We need a cover for each long side of a stage light's yoke beam; two equal ones meet over the shaft's axis. Measure from that axis and from the beam's underside.
- The beam is 62 mm wide, 43 high and 118 long. Each wall has M3 threads 18 mm either side of the axis, 24 high. Four screw heads stand out 2.4 mm from each wall, 51 mm either side of the axis, 12 and 35 high.
- A motor inside stands up to 48 high. Leads pass from the beam into the uprights at both ends, so the ends stay open.
- The uprights' inner faces are 62 mm from the axis.
- Below, a 42 mm shaft flange comes up to the beam. The fixed base is 6 mm under the beam's underside.
- Above, the lamp head swings down to 56 high.
- It is seen from outside. Handling loads only, indoors, near mains equipment.
- Yearly number: 6,000.

As a visible shell with sunken fixings, wanted 6,000 times a year, this is a moulding in flame-retardant ABS with 2 mm walls and 1 degree of draft.

It runs from 3 mm below the beam's underside to 51 above. That leaves 3 mm to the base, 5 to the swinging head, and 1 inside over the motor. Its length of 123.2 leaves 0.4 at each upright. Inside, its outer wall is 3.5 off the beam's, which clears the screw heads there by 1.1.

Both ends must be open, so the mould's core runs out through them. There the steel shuts on steel, and a 1 degree face would scrape. Low lips at the ends therefore lean 3 degrees.

Two bosses reach in to the beam's wall and take M3 screws. The heads sit 2 mm off the wall, below the cover's face. A half-round notch from a 45 mm circle clears the shaft flange by 0.5 mm at its tightest. The long outer edges are chamfered.

The part in CadQuery (millimetres):

```python
"""Beam cover: x and z from the shaft's axis, y from the cover's lower edge, 3 mm below the beam's underside."""

from math import radians, tan
import cadquery as cq


def grid(dx, dy, x=0, y=0):
    """Corners of a dx by dy rectangle about x, y; two points if one side is 0."""
    return sorted({(x + i * dx / 2, y + j * dy / 2) for i in (-1, 1) for j in (-1, 1)})


DRAFT, SHUT_OFF = 1, 3  # on moulded walls; where a mould's steel shuts on steel
SLOPE = tan(radians(DRAFT))
M3_CLEAR = 3.4
PILOT = 2.3
BRIDGE_Z = 40
SHAFT_FLANGE = 42
SHAFT_TOP = 26
YOKE_Z = 63
ARM_Y = 62
ARM_R = 36.5
COVER_WALL = 2
BEAM_W = 62
BEAM_Z = BRIDGE_Z + SHAFT_TOP - YOKE_Z
BEAM_COVER_L, BEAM_COVER_H, END_LIP = 2 * ARM_Y - 0.8, 54, 1.5
BEAM_COVER_SCREWS = grid(36, 0, 0, 27)


def turned(*profile):
    """A solid of revolution about z, through (diameter, z) corners."""
    return (
        cq.Workplane("XZ")
        .polyline([(d / 2, z) for d, z in profile])
        .close()
        .revolve(360, (0, 0, 0), (0, 1, 0))
    )


def boss(height, bore=PILOT, d=6):
    """A cored, drafted boss with its tip on z = 0 and its root above."""
    return turned((bore, 0), (d, 0), (d + 2 * SLOPE * height, height), (bore, height))


def beam_body(inset=0, length=BEAM_COVER_L, taper=DRAFT):
    """Half of the beam's cover: x along the beam, y up, z outward."""
    return (
        cq.Workplane("XY")
        .center(0, BEAM_COVER_H / 2)
        .rect(length, BEAM_COVER_H - 2 * inset)
        .extrude(ARM_R - inset, taper=taper)
        .faces(">Z")
        .edges("|X")
        .chamfer(6 - 0.6 * inset)
    )


def beam_room():
    """Open at both ends, between low lips whose edges lean as the mould shuts there."""
    return beam_body(COVER_WALL, BEAM_COVER_L - 2 * END_LIP).union(
        beam_body(COVER_WALL, 2 * BEAM_COVER_L, SHUT_OFF)
    )


cover = beam_body().cut(beam_room())

# sunken screws
screw_boss = boss(ARM_R - COVER_WALL - BEAM_W / 2, M3_CLEAR, 10)
screw_head = turned((0, 0), (2 * 3.2, 0), (2 * 3.5, 5), (0, 5))
for x, y in BEAM_COVER_SCREWS:
    cover = cover.union(screw_boss.translate((x, y, BEAM_W / 2)))
    cover = cover.cut(screw_head.translate((x, y, BEAM_W / 2 + COVER_WALL)))

shaft_flange = (
    cq.Workplane("XZ")
    .center(0, -1)
    .circle((SHAFT_FLANGE + 3) / 2)
    .extrude(BEAM_Z, both=True)
)
cover = cover.cut(shaft_flange)

result = cover
```
